- Closes the top of a small camera drone, over its battery and GPS antenna.
- Datum: x from the centre plane, y forward, z up from the ground.
- Chassis rim: z 46, 1.2 mm wall, half-width 24.4 behind y 40 and 35.1 from y 46 to 67, then narrowing to 21.5 at y 76. Front arms swing under the shoulders between y 12 and 46, tops at z 45.5. The heads of their hinge screws, at (±30, 33.5), reach z 47.8.
- Chassis holes, reached from below: 1.6 mm at (±14, -55.6), top face z 46; 1.9 mm at (±30, 53), top face z 37.15.
- Between two eye trims the chassis's front wall stops at z 39 and must be hidden down to its foot at z 36. A light bar, 24.5 x 2.3 mm with a 26.6 x 4.4 flange, shines out there at z 42.6.
- The battery slides in from the tail to y 28, top at z 41.85. Its lid groove (x -7, 2.4 wide, floor z 39.65) must key it. It can push up with 2 N.
- GPS must receive through the cover.
- Strong sun; every gram counts; 50,000 a year.

The cover must pass GPS signals, stand sun and weigh little, so it is injection-moulded ASA with a 0.95 mm skin. The crowned top and raised panel stiffen that skin.

The screws come from below, so the top has no holes. Two short bosses end at z 46 in the tail and two long ones at z 37.15 in the nose. Six tabs reach 1.6 mm below the rim, just inside the flanks, and locate the cover sideways.

A ridge at x -7 hangs to z 39.9, 0.25 mm above the groove's floor. It holds the pack's tail down, and an upside-down pack runs into it. Two ribs at x ±12 stop 0.45 mm above the pack's nose, with a 2 mm lead-in on the side it arrives from.

Between the eyes a brow drops to z 35.8 and closes the nose. Its slot for the light bar faces forward and takes the tool's only slide. The brow's ends lean 3 degrees, so that the tool's halves shut without rubbing.

The model, in CadQuery:

```python
"""Top cover."""

import math
import cadquery as cq

SKIN = 0.95  # the cover's wall, and the thickness of the chassis's floor in the nose
DRAFT = 0.6
LEAN = math.tan(math.radians(DRAFT))
SHUT_LEAN = math.tan(math.radians(3))  # of edges along which cavity and core shut on each other
ROOT_R = 0.3
PILOT = 0.78  # pilot hole over diameter, for thread-forming screws
SIDES = (1, -1)
HALF = 24.4  # half the waist, under the cover
HIGH_SEAM = 36.2
TOP_SEAM = 46
SHOULDER_Y = 12.4
POD_X = 35.6
MOUTH_TOP = 42.3
NOSE_FLOOR = HIGH_SEAM + SKIN
TAIL_SCREWS = [(s * 14, -55.6) for s in SIDES]
NOSE_SCREWS = [(s * 30, 53) for s in SIDES]
CROWN_Z, CROWN_Y, CROWN_ACROSS, CROWN_ALONG = 52, 8, 170, 1700  # height and radii of the doubly curved top
COVER_WALL, BEVEL_W, BEVEL_H = SKIN, 1.5, 1.1
PANEL_RISE, PANEL_SLOPE = 2, 2.9
BROW_Z, BAR_W, BAR_H, BAR_Z = 35.8, 24.6, 2.4, 42.6
COVER_PLAN = [(0, -63, 80), (HALF, -57.4, 5.5), (HALF, SHOULDER_Y, 0.8), (POD_X, 21, 4), (POD_X - 0.2, 68, 5.5), (25, 74, 4), (22, 81.5, 5), (0, 85.8, 75)]
PANEL_PLAN = [(0, -53.6, 55), (17, -50.3, 5), (17, 73.6, 5.5), (0, 77.4, 50)]
RIDGE_X = -7
RIDGE_Y = (-50.3, -30)
RIDGE_Z = 39.9
HOLD_Y, HOLD_LEAD_IN = (17, 26), 2  # the cover's ribs over the pack's nose


def both_sides(half):
    """A whole outline from the corners of its right half."""
    return [*half, *((-c[0], *c[1:]) for c in reversed(half) if c[0])]


def oblong(x0, x1, y0, y1, r=0):
    return [(x0, y0, r), (x1, y0, r), (x1, y1, r), (x0, y1, r)]


def outline(corners, height, inset=0):
    """Lines and arcs through anticlockwise corners (x, y, radius), moved inward by inset. height: a z, or a function of x and y."""
    lift = lambda p: cq.Vector(p.x, p.y, height(p.x, p.y) if callable(height) else height)
    spots, turns, edges = [cq.Vector(c[0], c[1], 0) for c in corners], [], []
    for k, corner in enumerate(corners):
        a, b = (spots[k] - spots[k - 1]).normalized(), (spots[(k + 1) % len(spots)] - spots[k]).normalized()
        turn = math.atan2(a.cross(b).z, a.dot(b))
        inward = cq.Vector(-a.y - b.y, a.x + b.x, 0).normalized()
        p = spots[k] + inward * (inset / math.cos(turn / 2))
        r = max(corner[2] - inset * math.copysign(1, turn), 0.2) if len(corner) > 2 and corner[2] else 0
        run = r * abs(math.tan(turn / 2))
        turns.append((p - a * run, p + inward * math.copysign(r / math.cos(turn / 2) - r, turn), p + b * run, r))
    for k, (start, middle, end, r) in enumerate(turns):
        edges.append(cq.Edge.makeLine(lift(turns[k - 1][2]), lift(start)))
        if r:
            edges.append(cq.Edge.makeThreePointArc(lift(start), lift(middle), lift(end)))
    return cq.Wire.assembleEdges(edges)


def stack(corners, *levels):
    """A solid through one outline at several (height, inset)."""
    return cq.Workplane(obj=cq.Solid.makeLoft([outline(corners, *level) for level in levels], True))


def rib(x0, x1, y0, y1, root, tip, r=0):
    """A rib that narrows by the draft from z = root toward z = tip."""
    return stack(oblong(x0, x1, y0, y1, r), (root, 0), (tip, abs(tip - root) * LEAN))


def pegs(spots, d, root, tip):
    """Bosses or cored holes of diameter d at z = root, with draft toward z = tip."""
    height = abs(tip - root)
    cone = cq.Solid.makeCone(d / 2, d / 2 - height * LEAN, height, cq.Vector(0, 0, 0), cq.Vector(0, 0, tip - root))
    return cq.Workplane("XY", origin=(0, 0, root)).pushPoints(spots).eachpoint(cone)


def near(a, b, within=0.01):
    return abs(a - b) < within


def beside(spots, r):
    """Picks what lies within r of the spots (x, y)."""
    return lambda p: any(math.dist((p.x, p.y), spot) < r for spot in spots)


def crown_z(x, y):
    return CROWN_Z - x * x / (2 * CROWN_ACROSS) - (y - CROWN_Y) ** 2 / (2 * CROWN_ALONG)


def under_crown(rise):
    """All that lies under the crowned top, raised by rise."""
    top, reach = CROWN_Z + rise, 45
    edge = top - CROWN_ACROSS + math.sqrt(CROWN_ACROSS ** 2 - reach ** 2)
    spine_z = CROWN_Z - CROWN_ALONG
    return (
        cq.Workplane("XZ", origin=(0, CROWN_Y, 0))
        .moveTo(-reach, edge)
        .threePointArc((0, top), (reach, edge))
        .lineTo(reach, 0)
        .lineTo(-reach, 0)
        .close()
        .revolve(8, (0, spine_z, 0), (1, spine_z, 0))
        .rotate((0, CROWN_Y, spine_z), (1, CROWN_Y, spine_z), -4)
    )


def brow_room(wall=COVER_WALL):
    """Inside the skirt and the brow."""
    return stack(both_sides(COVER_PLAN), (BROW_Z - wall, wall - 0.2), (TOP_SEAM + 0.2, wall + 0.05), (TOP_SEAM + 8, wall + 0.5))


def cover_body(wall=0.0):
    """The cover's skin, or with wall the room under it: bevelled rim, crowned top, raised panel."""
    rim, panel = both_sides(COVER_PLAN), both_sides(PANEL_PLAN)
    level = lambda rise: lambda x, y: crown_z(x, y) + rise
    drop = 1.25 * wall
    # Inside, a steeper facet fills the corner between skirt and bevel
    corner = [(level(-BEVEL_H - 3 * wall), 0), (level(-drop), BEVEL_W)] if wall else [(level(-BEVEL_H), 0)]
    cover = stack(rim, (BROW_Z - 2 * wall, -0.2), *corner, (level(BEVEL_H / 2 - drop), 1.5 * BEVEL_W), (60, 1.5 * BEVEL_W))
    cover = cover.intersect(under_crown(-wall))
    if wall:
        cover = cover.intersect(brow_room(wall))
    over = 0.6 if wall else 0.3  # how far the slope runs on past the panel
    wide, narrow = 0.3 * wall - 1.3 * PANEL_SLOPE, 0.3 * wall + over * PANEL_SLOPE
    slope = stack(panel, (TOP_SEAM - 2, wide), (level(-0.3 * PANEL_RISE - wall), wide), (level((1 + over) * PANEL_RISE - wall), narrow), (60, narrow))
    return cover.union(slope.intersect(under_crown(PANEL_RISE - wall)))


def behind_brow():
    """Under the seam only the brow is left, between the eyes."""
    low = BROW_Z - 2
    return stack(both_sides([(70, -90), (70, 110), (46.5, 110), (21.1, 72.8)]), (low, (low - TOP_SEAM) * SHUT_LEAN), (TOP_SEAM, 0))


def bar_slot():
    return (
        cq.Workplane("XY", origin=(0, 78, BAR_Z))
        .box(BAR_W, 110 - 78, BAR_H, centered=(True, False, True))
        .edges("|Y")
        .fillet(BAR_H / 2 - 0.05)
    )


def make_top_cover():
    cover = cover_body().cut(cover_body(COVER_WALL)).cut(behind_brow()).cut(bar_slot())
    in_panel = under_crown(PANEL_RISE - COVER_WALL / 2)

    # Ribs that hold the battery's nose down
    hold = rib(11.4, 12.6, *HOLD_Y, 55, MOUTH_TOP).edges("<Z").edges("<Y").chamfer(HOLD_LEAD_IN)
    cover = cover.union(hold.intersect(in_panel).mirror("YZ", union=True))

    def hold_root(edge):
        p = edge.Center()
        return near(abs(p.x), 12, 0.7) and HOLD_Y[0] - 1 < p.y < HOLD_Y[1] + 1 and p.z > 50

    cover = cover.edges().filter(hold_root).fillet(ROOT_R)

    # The ridge that keys the battery and holds its tail
    ridge_room = cover_body(COVER_WALL / 2).union(
        cq.Workplane("XY", origin=(-20, -60, 30)).box(40, 60, TOP_SEAM - 30, centered=False)
    )
    ridge = rib(RIDGE_X - 0.75, RIDGE_X + 0.75, *RIDGE_Y, 55, RIDGE_Z, 0.5)
    cover = cover.union(ridge.intersect(in_panel).intersect(ridge_room))

    # Tabs that locate the cover inside the flanks, screw bosses
    inside = pegs(TAIL_SCREWS, 3.4, 53, TOP_SEAM)
    inside = cq.Workplane(obj=cq.Compound.makeCompound(inside.vals())).union(pegs(NOSE_SCREWS, 4, 52, NOSE_FLOOR))
    for y in (-47, -16, 8):
        tab = rib(21.7, 23.15, y, y + 1.2, 52, TOP_SEAM - 1.6)
        inside = inside.union(tab).union(tab.mirror("YZ"))
    cover = cover.union(inside.intersect(under_crown(-COVER_WALL / 2)))

    by_screw = beside(TAIL_SCREWS + NOSE_SCREWS, 2.1)

    def boss_root(edge):
        p = edge.Center()
        return by_screw(p) and near(p.z, crown_z(p.x, p.y) - COVER_WALL, 0.3)

    cover = cover.edges().filter(boss_root).fillet(ROOT_R)
    cover = cover.cut(pegs(TAIL_SCREWS, 1.4 * PILOT, TOP_SEAM, TOP_SEAM + 3.6))
    return cover.cut(pegs(NOSE_SCREWS, 1.7 * PILOT + 0.04, NOSE_FLOOR, NOSE_FLOOR + 7))


result = make_top_cover()
```
